- When a tight rubber housing is slid over a cable joint, it drags the rubber cable adapter forward with about 300 N. This part stops the adapter from moving.
- Datum: the adapter's front face, flush with the cut end of the cable insulation. The insulation is 27.7 to 33.3 mm across; the fitted adapter is 53 to 56 mm.
- It sits on the bare stranded conductor in front of the datum, 18.7 to 20.7 mm across.
- A lug's barrel begins 26 mm in front of the datum and grows several millimetres toward it when crimped.
- The housing's soft lining surrounds the part. It is 50.6 mm across at the datum and widens to 57.5 mm at 18.5 mm in front. It is at the conductor's voltage.
- One fitter installs it with hand tools. 5,000 a year.

The ring must bear on the adapter's rubber outside the cable insulation. Its 49 mm diameter reaches almost 8 mm beyond the largest insulation and still enters the housing's narrow end.

It is a plain collar turned from 6061-T6 bar, which takes a good thread. The 21.5 mm bore slips over the largest conductor. One radial M6 hole, midway along, takes a set screw. At 3 N m the screw presses with about 2.5 kN; with friction of 0.2 at the screw and at the opposite wall, the ring should hold 1 kN, to be tested on strands.

Clamping pulls it up to 1.4 mm off centre, so it may press lightly into the lining, which is at the same voltage.

The 16 mm length leaves 10 mm for the barrel's growth. Both ends are chamfered alike, so it can't be fitted the wrong way round.

The model, in OpenSCAD:

```openscad
// Retaining ring. Collar clamped on the conductor, alike both ways round; keeps the adapter from being dragged toward the lug.
// x = 0 at the end toward the lug; the adapter's front face is at x = RING_L.

$fn = 96;

BARREL_BORE = 21.5;
RING_D = 49;
RING_L = 16;
RING_CHAMFER = 0.5;
SET_D = 6;

// Half section as (radius, x), chamfered at all four corners
module half_section() {
    ri = BARREL_BORE / 2;
    ro = RING_D / 2;
    c = RING_CHAMFER;
    polygon([
        [ri + c, 0], [ro - c, 0],
        [ro, c], [ro, RING_L - c],
        [ro - c, RING_L], [ri + c, RING_L],
        [ri, RING_L - c], [ri, c]
    ]);
}

difference() {
    rotate([0, 90, 0])
        rotate_extrude()
            half_section();

    translate([RING_L / 2, 0, 0])
        cylinder(d = SET_D, h = RING_D);  // tapped M6
}
```
